Each plastic fuel tank of a rental mower has a flat outer face that branches scrape along. A removable panel is to take the scratches and carry the hirer's name.

- Fixing: five M5 threaded inserts in the tank face. From the top one, along the face rearward and upward in mm: (0, 0), (−39.4, −133.5), (−384.1, −139.8), (−403.7, −209.7), (328.0, −33.4).
- Screw heads are 9.5 mm across and stand proud.
- The tank grows 0.15 mm per metre and kelvin. Allow 30 K either way from assembly, without straining the inserts.
- Fuel splashes, sun, pressure washing.
- The panels for the two tanks may be turned over from one another.

600 a year.

Growth decides this part. Aluminium grows 0.024 mm per metre and kelvin, so the tank gains 0.126 on it. Over the 404 mm to the farthest insert and 30 K, that is 1.5 mm.

Two neighbouring screws therefore locate the panel in round 6 mm holes: the top one and the one 139 mm below it. The other three stand in slots 6 mm wide and 9 mm long, which lie along the panel. With the screw's own clearance they allow 2 mm each way. Across the panel the growth is at most 0.8 mm, which the slots' width and the round holes share.

The sheet must also slide under the heads. At 3 N m an M5 screw clamps with about 3 kN, and with a friction of 0.2 on both faces of the sheet its insert would take 1.2 kN before anything slipped. The screws are therefore tightened to only 0.5 N m, which brings that down to 0.2 kN, and thread-locking adhesive keeps them from working loose.

The sheet is 2 mm 5052-H32, laser cut. It hangs lightly on the inserts and does not rust where branches scratch the paint. It stays flat, so the same blank turned over fits the opposite tank.

The outline has seven corners rounded to 6 mm and measures about 785 × 250 mm. It follows the band in which the inserts lie. The 9.5 mm screw heads cover the slots' 6 mm width.

The model, in build123d:

```python
"""Tank panel, drawn for the right tank.

The lists hold points of the mower's side view: rearward, then up. On the finished panel x runs rearward along the face
and y down it, and the top insert lies at (387.2, -137.7).
"""

import math
from build123d import *

TANK_FACE = Plane((-391, 483, 798), x_dir=(1, 0.13, 0), z_dir=(-0.13, 1, 0.3))
TANK_PANEL = [(-434, 708), (-402, 812), (-92, 876), (-6, 948), (325, 928), (352, 892), (310, 862)]
TANK_PANEL_SCREWS = [(-388, 796), (-410, 729), (-2, 930), (322, 898), (-46, 802)]
PANEL_FIXED, PANEL_SLIP = [(-2, 930), (-46, 802)], 3  # the other screws stand in slots, since the tank grows more than the panel


def outline(corners):
    """The face inside these corners; a third number rounds a corner."""
    points, ends, edges = [Vector(c[:2]) for c in corners], [], []
    for k, b in enumerate(points):
        u, v = (points[k - 1] - b).normalized(), (points[(k + 1) % len(points)] - b).normalized()
        back = corners[k][2] / math.tan(math.radians(u.get_angle(v)) / 2) if len(corners[k]) > 2 else 0
        ends.append((b + u * back, b + v * back, -u))
    for k, (start, end, way) in enumerate(ends):
        if (start - ends[k - 1][1]).length > 1e-6:
            edges.append(Edge.make_line(ends[k - 1][1], start))
        if (end - start).length > 1e-6:
            edges.append(Edge.make_tangent_arc(start, way, end))
    face = Face(Wire(edges))
    return face if face.normal_at().Z > 0 else -face


def holes(d, places):
    with Locations(*places):
        Circle(d / 2, mode=Mode.SUBTRACT)


def on_tank_face(p):
    """The side-view point p, in the plane of the tank's outer face."""
    o, n = TANK_FACE.origin, TANK_FACE.z_dir
    local = TANK_FACE.to_local_coords(Vector(p[0], o.Y - (n.X * (p[0] - o.X) + n.Z * (p[1] - o.Z)) / n.Y, p[1]))
    return local.X, local.Y


with BuildPart() as panel:
    with BuildSketch():
        add(outline([(*on_tank_face(p), 6) for p in TANK_PANEL]))
        holes(6, [on_tank_face(p) for p in PANEL_FIXED])
        with Locations(*[on_tank_face(p) for p in TANK_PANEL_SCREWS if p not in PANEL_FIXED]):
            SlotCenterToCenter(PANEL_SLIP, 6, mode=Mode.SUBTRACT)
    extrude(amount=1, both=True)

result = panel.part
```
